Job: carry the motion of a turning cam to a claw at the edge of a wafer pod's door. Distances "out" are from the cam's axis, "back" from the door's face, in mm.
- Cam: disc from 9 to 12 back, with a 5.2 wide slot. Its centre is 24 out when latched and 17 when open.
- Claw: 4 thick, with a 3.1 wide fork to be driven at 147 out and 15.5 back when latched. It turns between cheeks 10.6 apart, from 137 out.
- Guides: a channel from 5.3 to 8.7 back, 10.4 wide, at 70 and 92 out; side ribs 13.2 apart from 21 to 39 out; a support at 17.2 back, from 125 to 136 out.

Travel is 7, straight, and the claw pushes back with up to 75 N when latched. No grease. 80,000 a year, four per pod.

The cam works near the door's face and the claw's fork 5 mm further back, 8.5 mm behind a strip that passes in front of the cam. So the bar is a 3 mm strip, cranked between 106 and 132 mm out. PEEK slides dry, and injection moulding makes strip and both pins in one piece.

The head is 13 mm wide and runs between the side ribs, right beside the cam pin, so the bar cannot cock. The shank is 10 mm wide for the two guides; the 4 mm neck beyond leans on the support and needs a load test.

The cam pin is 5 mm thick and reaches through the disc. With 75 N at 2 mm from the strip it sees 12 MPa. At the far end a 2.9 mm cross pin spans a 4.4 mm gap that the claw's fork enters. Its bending stress is at most 75 x 4.4 / 4 / 2.4 = 34 MPa.

Both pins stand 0.06 mm toward their loaded sides, to take up play.

CAD program (build123d, mm):

```python
"""Latch bar."""

from functools import cache
from math import radians, tan
from build123d import *

WALL = 3
DRAFT = 1
LONG_DRAFT = 0.6
PLAY = 0.2
FLOOR_Z = -21
CAM_Z = -12
THROW = 24
FOLLOWER_D = 5
BAR_Z = -7
BAR_W = 10
BAR_END = 106
BAR_STEP = 52
HEAD_W = 13
PIVOT_Y = 147
PIVOT_Z = -7.5
CRANK = 8
CLAW_W = 4
TAKE_UP = 0.06  # the bar's pins stand toward their loaded flanks, so that play lets the latched claw back off only a little
BAR_LINE = [(0, BAR_Z), (BAR_END, BAR_Z), (PIVOT_Y - 15, PIVOT_Z - CRANK), (PIVOT_Y + 5, PIVOT_Z - CRANK)]
DOWN = Rot(180, 0, 0)


def slope(angle):
    return tan(radians(angle))


def post(d, height, taper=DRAFT):
    """A round boss or core pin, d across at its foot."""
    return Solid.make_cone(d / 2, d / 2 - height * slope(taper), height)


@cache
def make_latch_bar():
    eye_w = CLAW_W + 5.4
    with BuildPart() as bar:
        with BuildSketch(Plane.XY.offset(FLOOR_Z)):
            with Locations((0, THROW - 4)):
                RectangleRounded(HEAD_W, BAR_STEP - THROW + 4, 3, align=(Align.CENTER, Align.MIN))
            for start, end, width in ((THROW, BAR_END, BAR_W), (BAR_END, PIVOT_Y - 9, 4), (PIVOT_Y - 10, PIVOT_Y + 1.7, eye_w)):
                with Locations((0, start)):
                    Rectangle(width, end - start, align=(Align.CENTER, Align.MIN))
            with Locations((0, PIVOT_Y)):  # the eye that the claw's fork passes through
                Rectangle(CLAW_W + 2 * PLAY, 13, mode=Mode.SUBTRACT)
        extrude(amount=-FLOOR_Z)
        with BuildSketch(Plane.YZ):
            Polygon(*[(y, z - WALL / 2) for y, z in BAR_LINE], *[(y, z + WALL / 2) for y, z in BAR_LINE[::-1]], align=None)
        extrude(amount=BAR_W, both=True, mode=Mode.INTERSECT)
        with Locations((0, PIVOT_Y + TAKE_UP, PIVOT_Z - CRANK)):
            Cylinder(WALL / 2 - 0.05, eye_w - 2, rotation=(0, 90, 0))
        add(Pos(0, THROW - TAKE_UP, BAR_Z) * DOWN * post(FOLLOWER_D + 0.05, BAR_Z - CAM_Z, LONG_DRAFT))
    return bar.part


result = make_latch_bar()
```
